The right end of a pallet wrapper's bumper swings on an upright 12 mm pin, and this bracket holds the pin and the safety switch. x runs rearward from the drive axle, y out from the machine's middle, z up from the floor.

It mounts on a skirt whose outer face is y 330, front edge x -470, with M5 threads at x -340 and -280, each at z 55 and 115. The pin stands at x -382.6, y 360.1. The swinging part needs clear faces at z 29 and 141.

Under the upper face, on a line from the pin that points forward and 13° outward, come an M10 stop screw 33 from the pin and a switch. The switch's two M4 screws are 110 along that line, 10 to each side of it. It must be adjustable by 4° each way about the pin. A blow can put 500 N on the pin, level, from any side. Expect dirt and wet mopping.

Pin and switch have to keep their places to each other after years of knocks, so I make both lugs and the mounting face from one piece: 5 mm S235, laser-cut and folded to a channel. Its flanges leave the 112 mm between faces that the swinging part needs. The level blow loads them in their own plane, where a plate is stiff.

Both 12.1 mm pin holes are drilled in a jig after bending, so bend tolerance doesn't tilt the pin.

The lower flange ends in a rounded nose about the pin. The upper one carries on forward as a tongue 54 wide, to 122 from the pin, and so holds stop screw and switch. An 11 mm hole takes the stop screw. One curved slot, 5 wide and centred on the pin, takes both switch screws, so the switch keeps its distance to the pin while it is set.

Four 5.5 mm holes in the web fix it to the skirt. Powder coat keeps off the wet. The two pin holes are plugged while it goes on, since a coat of 0.08 mm would close them from 12.1 to 11.94 mm and keep the pin out. They get grease instead.

CAD program (build123d, mm):

```python
"""Right bracket. A channel on the skirt, whose flanges are the lugs of the rocker, the part that swings on the pin."""

import math
from build123d import *

CLEAR = {3: 3.4, 4: 4.5, 5: 5.5, 6: 6.6, 8: 9, 10: 11, 12: 13.5}
SWITCH = (40, 30, 16)
SWITCH_NOSE = 22
SWITCH_ROLLER = 10
SWITCH_HOLES = [(8 - SWITCH_NOSE - SWITCH[0], y) for y in (-10, 10)]  # from the roller's middle
HALF = 330  # half the width over the skirts
SKIRT_T = 6
BAND_Z = 85
BAND_START = (-552, SKIRT_T - HALF)
BAND_LEAD, BAND_ARCS, BAND_FLAT, BAND_TAIL = 140, [(850, 17), (335, 93), (545, 77), (200, 36)], 6, 140
BRACKET_T = 5
BRACKET_GAP = 112
RIGHT_SCREWS, RIGHT_BRACKET_X = [(x, BAND_Z + z) for x in (-340, -280) for z in (-30, 30)], (-465, -266)
ROCKER_T = 5
ROCKER_TUBE = 20
ROCKER_AT = (14, -ROCKER_T - ROCKER_TUBE / 2)
PIN_HOLE = 12.1
NOTCH_R = 55
NOTCH_LIFT = 4
NOTCH_ANGLES = (125, 30)
NOTCH_STOP_R, NOTCH_STOP = 33, 10  # the stop screw's distance from the pin, and its thread
SWITCH_PLATE, SWITCH_SETTING = (122, 54), 4  # the tongue's length from the pin and its width; the switch can be set in its slot by so many degrees each way
UP = (0, 0, 1)
FORE = (-1, 0, 0)
RIGHT = (0, 1, 0)
LEFT = (0, -1, 0)


def polar(radius, angle, about=(0, 0)):
    return about[0] + radius * math.cos(math.radians(angle)), about[1] + radius * math.sin(math.radians(angle))


def on(origin, z=UP, x=None):
    return Plane(origin, x_dir=x, z_dir=z).location


def profile(points, plane=Plane.XY):
    """A face through corners (x, y); a third number rounds the corner or, if negative, chamfers it."""
    if sum(a[0] * b[1] - a[1] * b[0] for a, b in zip(points, [*points[1:], points[0]])) < 0:
        points = points[::-1]
    corners, spots = [], [Vector(*p[:2]) for p in points]
    for k, spot in enumerate(spots):
        size = points[k][2] if len(points[k]) > 2 else 0
        back, ahead = (spots[k - 1] - spot).normalized(), (spots[(k + 1) % len(spots)] - spot).normalized()
        half = math.radians(back.get_angle(ahead)) / 2
        leg = size / math.tan(half) if size > 0 else -size
        corners.append((spot + back * leg, spot + (back + ahead).normalized() * (size / math.sin(half) - size) if size > 0 else None, spot + ahead * leg))
    edges = []
    for (start, middle, end), following in zip(corners, [*corners[1:], corners[0]]):
        if (end - start).length > 1e-6:
            edges.append(Edge.make_line(start, end) if middle is None else Edge.make_three_point_arc(start, middle, end))
        if (following[0] - end).length > 1e-6:
            edges.append(Edge.make_line(end, following[0]))
    return plane * Face(Wire(edges))


def folded(path, thickness, radius, plane=Plane.XY):
    """The section of bent sheet that lies to the left of path, with that inner radius (or one for each corner)."""
    spots, near, far = [Vector(*p) for p in path], [], []
    ways = [(b - a).normalized() for a, b in zip(spots, spots[1:])]
    for k, spot in enumerate(spots):
        before, after = ways[max(k - 1, 0)], ways[min(k, len(ways) - 1)]
        other = spot + Vector(-before.Y - after.Y, before.X + after.X) * (thickness / (1 + before.dot(after)))
        turn = before.cross(after).Z
        inner = radius[k - 1] if isinstance(radius, list) and 0 < k < len(ways) else radius
        radii = (0, 0) if abs(turn) < 1e-9 else (inner + thickness, inner) if turn > 0 else (inner, inner + thickness)
        near.append((spot.X, spot.Y, radii[0]))
        far.append((other.X, other.Y, radii[1]))
    return profile(near + far[::-1], plane)


def drill(place, d, depth, spots=((0, 0),)):
    """Holes that go down from the plane of place."""
    with Locations(place), Locations(*spots):
        Cylinder(d / 2, depth, align=(Align.CENTER, Align.CENTER, Align.MAX), mode=Mode.SUBTRACT)


def arc_slot(radius, half, wide, plane=Plane.XY):
    """About the origin, half degrees to each side of x."""
    with BuildSketch(plane) as slot:
        SlotArc(Edge.make_three_point_arc(polar(radius, -half), (radius, 0), polar(radius, half)), wide)
    return slot.sketch


def band_path():
    """Corners of the band's inner face."""
    points, heading, run = [BAND_START], 180, BAND_LEAD
    for radius, angle in BAND_ARCS:
        leg = radius * math.tan(math.radians(angle / 2))
        points.append(polar(run + leg, heading, points[-1]))
        heading, run = heading - angle, leg + BAND_FLAT
    return [*points, polar(run - BAND_FLAT + BAND_TAIL, heading, points[-1])], heading


BAND_END, BAND_HEADING = band_path()[0][-1], band_path()[1]
BAND_ENDS = [on((*BAND_START, BAND_Z), LEFT, FORE), on((*BAND_END, BAND_Z), polar(1, BAND_HEADING + 90), polar(-1, BAND_HEADING))]  # x forward along the band, z outward
BRACKET_Z = (BAND_Z - BRACKET_GAP / 2, BAND_Z + BRACKET_GAP / 2)  # the faces between which a rocker turns
ROCKER_PINS = [tuple((end * Pos(ROCKER_AT[0], 0, ROCKER_AT[1])).position)[:2] for end in BAND_ENDS]
ROCKER_AXES = [Pos(at) * Rot(0, 0, heading) for at, heading in zip(ROCKER_PINS, (180 - NOTCH_ANGLES[0], 180 + BAND_HEADING + NOTCH_ANGLES[1]))]  # on the floor, with x toward the switch
NOTCH_ROLLER = NOTCH_R + SWITCH_ROLLER / 2 - NOTCH_LIFT


def from_pin(k, x, y, *corner):
    """A place in the plan, counted from a rocker's pin toward its switch."""
    return (*tuple((ROCKER_AXES[k] * Pos(x, y)).position)[:2], *corner)


def switch_seat(k):
    """The holes of an upper lug: for the pin, the stop screw and the switch."""
    top, (back, aside) = ROCKER_AXES[k] * Pos(0, 0, BRACKET_Z[1] + BRACKET_T), SWITCH_HOLES[1]
    radius, half = math.hypot(NOTCH_ROLLER - back, aside), math.degrees(math.atan2(aside, NOTCH_ROLLER - back)) + SWITCH_SETTING
    drill(top, PIN_HOLE, BRACKET_T)
    drill(top, CLEAR[NOTCH_STOP], BRACKET_T, [(NOTCH_STOP_R, 0)])
    extrude(arc_slot(radius, half, BRACKET_T, Plane(top)), -BRACKET_T, mode=Mode.SUBTRACT)


(front, rear), (low, high), (long, wide), (x, y), flat = RIGHT_BRACKET_X, BRACKET_Z, SWITCH_PLATE, ROCKER_PINS[1], HALF + 2 * BRACKET_T + 6
with BuildPart() as bracket:
    extrude(folded([(flat, high + BRACKET_T), (HALF, high + BRACKET_T), (HALF, low - BRACKET_T), (flat, low - BRACKET_T)], BRACKET_T, BRACKET_T, Plane.YZ.offset(front)), rear - front)
    extrude(profile([(front, flat), (rear, flat), (rear, flat + 14, 8), (x, y + 22, 20), (front, flat + 14, 8)], Plane.XY.offset(low)), -BRACKET_T)
    extrude(profile([(front, flat), (rear, flat), (rear, flat + 14, 8), from_pin(1, 0, -wide / 2, 20), from_pin(1, long, -wide / 2, 8), from_pin(1, long, wide / 2, 8), (front, flat + 6, 3)], Plane.XY.offset(high)), BRACKET_T)
    switch_seat(1)
    drill(Pos(x, y, low), PIN_HOLE, BRACKET_T)
    for x, z in RIGHT_SCREWS:
        drill(on((x, HALF + BRACKET_T, z), RIGHT), CLEAR[5], BRACKET_T)

result = bracket.part
```
